Design the plate that closes a 50 x 336 mm wafer slit, with its replaceable seal. Dimensions start at the slit's centre, on the plate's sealing face; "back" is toward the stem.

A steel carrier, 220 long, supports the plate on a ledge 22 mm below the sealing face. The carrier's upright wall is 33 back, and the space behind the plate must stay vented. Vented M5 screws come up through the ledge, 10 back, at 30 and 90 either side. The chamber leaves 420 mm along the slit and 40 mm forward.

When shut, the plate's face stops about 0.15 mm short of a flat seat. With 1 bar pushing it off the seat, seal and pressure push back with up to 3.5 kN and the gap grows to about 0.5 mm. The seal must not drop out when the valve opens, and a technician changes it by hand. Vacuum of 1e-7 mbar, 120 °C, with nitrogen, argon and ammonia. Keep it under 2 kg. Volume is 300 a year, with no moulds.

Two kilograms rules out steel: this plate weighs about 1.4 kg in 6061 and would be 4.2 in stainless. It is milled from stress-relieved plate, so that it stays flat, and polished.

Without a mould the seal is a stock O-ring of 3.53 cord, AS568-274, which stretches about 1% into its groove. It is FFKM, because ammonia attacks the usual FKM. A dovetail groove holds it: 6.3 wide at the floor, 3.2 at the mouth, with lips rounded to 0.25 so they don't cut the cord. It is 2.5 deep, so with the 0.15 gap the cord is squeezed to 2.65, or 25%. With 1 bar pushing the plate off, the 0.5 gap leaves the cord at 3.0, or 15%, the low end for a static seal. A 7 mm hole at one end lets the cutter in and vents the groove.

The seal's centre line is 56 x 366, clear of the slit all round. The plate is 378 long and 65 wide, narrowing to 54 at its ends. Its back edge stays 0.5 mm off the carrier's wall as a vent. It overhangs the carrier by 79 mm at each end, where 22 mm of thickness bends only about 0.01 mm. The M5 threads are blind, 11 deep; the vented screws let the air out of them.

The part in build123d (millimetres):

```python
"""Gate. The origin is the middle of the sealing face."""

from build123d import *

G18 = 9.73  # 1/8 pipe thread, listed in the tables below; this plate has none
PITCH = {2: 0.4, 3: 0.5, 4: 0.7, 5: 0.8, 6: 1, 8: 1.25, 10: 1, G18: 0.907}
CORE = {2: 1.6, 3: 2.5, 4: 3.3, 5: 4.2, 6: 5, 8: 6.8, 10: 9, G18: 8.8}
RUN_OUT = 1.6  # pitches drilled beyond a thread
STEM_NOSE = 121
UPSTAND = 10
GATE_GAP = 0.5
GATE_L, GATE_END_W, GATE_T, GATE_C = 378, 54, 22, 3
GATE_W, GATE_TAPER = 65, 16  # behind its ends the gate's outer edge widens over the slit
GATE_X = STEM_NOSE + UPSTAND + GATE_GAP + GATE_W / 2
GATE_SEAL, SEAL_TAPER = (56, 366, 12), (10, 14.5)  # centre line
DOVETAIL, MOUTH, MOUTH_R = (6.3, 2.5, 55), 3.2, 0.25  # floor width, depth, flank angle
ENTRY_D = 7  # lets the cutter in and vents the groove
GATE_SCREW_X, GATE_SCREW_YS = 33, (-90, -30, 30, 90)
GATE_TAP = 11
UP = (Align.CENTER, Align.CENTER, Align.MIN)
X, Y, Z = Vector(1, 0, 0), Vector(0, 1, 0), Vector(0, 0, 1)


def facing(way, *point):
    """The place at a point whose z looks along way."""
    return Plane(point, x_dir=Y if way.X else X, z_dir=way).location


def tapped(size, depth):
    Hole(size / 2, depth)
    Hole(CORE[size] / 2, depth + RUN_OUT * PITCH[size])


def gate_outline():
    x, y, end = GATE_W / 2, GATE_L / 2, GATE_END_W - GATE_W / 2
    half = [(x, y - GATE_C - GATE_TAPER), (end, y - GATE_C), (end - GATE_C, y), (GATE_C - x, y), (-x, y - GATE_C)]
    with BuildSketch() as outline:
        Polygon(*half, *[(u, -v) for u, v in reversed(half)], align=None)
    return outline.sketch


def seal_line(width, length, corner, taper=None):
    """The centre line of a long O-ring; taper cuts the two corners at +x."""
    x, y = width / 2, length / 2
    half = ([(x, y - taper[1]), (x - taper[0], y)] if taper else [(x, y)]) + [(-x, y)]
    with BuildSketch() as line:
        Polygon(*half, *[(u, -v) for u, v in reversed(half)], align=None)
        fillet(line.vertices(), corner)
    return line.wire()


(short, long, _), (floor, depth, flank) = GATE_SEAL, DOVETAIL
with BuildPart() as gate:
    extrude(gate_outline(), GATE_T, -Z)
    with BuildSketch(Plane.XZ) as section:
        with Locations((short / 2, -depth)):
            Trapezoid(floor, depth, flank, align=UP[1:])
            Rectangle(MOUTH, depth, align=UP[1:])
        with Locations((short / 2, 0)):
            Rectangle(floor, 1, align=UP[1:])
        fillet(section.vertices().sort_by_distance((short / 2, 0, 0))[:2], MOUTH_R)
    sweep(path=seal_line(*GATE_SEAL, SEAL_TAPER), mode=Mode.SUBTRACT)
    with Locations((0, long / 2)):
        Hole(ENTRY_D / 2, depth)
    with Locations([facing(-Z, STEM_NOSE + GATE_SCREW_X - GATE_X, y, -GATE_T) for y in GATE_SCREW_YS]):
        tapped(5, GATE_TAP)

result = gate.part
```
